An air cylinder that balances a manipulator's arm pulls upward on its foot pin with up to 21 kN. Design the base of the bracket that holds this pin 55 mm above a steel shelf. Two upright lugs, each 15 mm thick and 110 mm long, will be welded on it 31 mm apart. The cylinder's own lugs swing outside them, out to 46 mm from the middle and down to 23 mm above the shelf. The shelf has four M12 threads on a 100 mm square round the same centre, with a 105 mm window between them. It offers a space 160 mm across and 170 mm along the lugs. The pull varies with every lift. Each year 150 are needed, for indoor use.

The pull lifts the plate's middle while four screws hold its corners, so bending sets the thickness. Each side carries 10.5 kN. From a lug's centre to the screw line is 27 mm, which makes 284 N m between the lugs. A section 130 wide and 12 thick has 3,120 mm³ and bears 91 MPa, moderate for S235 under a varying load.

The outline is 130 mm square with 8 mm corners. It gives the 110 mm lugs 10 mm at each end for a weld and leaves 8 mm of metal outside the screw holes. These are 13.5 mm, so the bracket can be shifted a little when the cylinder is lined up.

An M12 head ends 10 mm from the lug's face, clear of the fillet. The plate's top lies 11 mm under the swinging lugs. It is laser-cut complete and painted after welding.

The model, in FreeCAD:

```python
"""Clevis foot."""

import FreeCAD as App
import Part
from FreeCAD import Vector

CLEAR = {4: 4.5, 5: 5.5, 6: 6.6, 8: 9, 10: 11, 12: 13.5, 16: 17.5, 20: 21}
FOOT_SIDE, FOOT_T, FOOT_SCREWS = 130, 12, 100


def corners(wide, long):
    return [(x * wide / 2, y * long / 2) for x in (-1, 1) for y in (-1, 1)]


FOOT_HOLES = corners(FOOT_SCREWS, FOOT_SCREWS)
size = (FOOT_SIDE, FOOT_SIDE, FOOT_T)
places = FOOT_HOLES
hole = CLEAR[12]
r = 8

bar = Part.makeBox(*size, Vector(-size[0] / 2, -size[1] / 2, 0))
upright = [e for e in bar.Edges if e.BoundBox.ZLength > size[2] / 2]
bar = bar.makeFillet(r, upright)
for x, y in places:
    bar = bar.cut(Part.makeCylinder(hole / 2, size[2] + 2, Vector(x, y, -1)))

result = bar
Part.show(result)
```
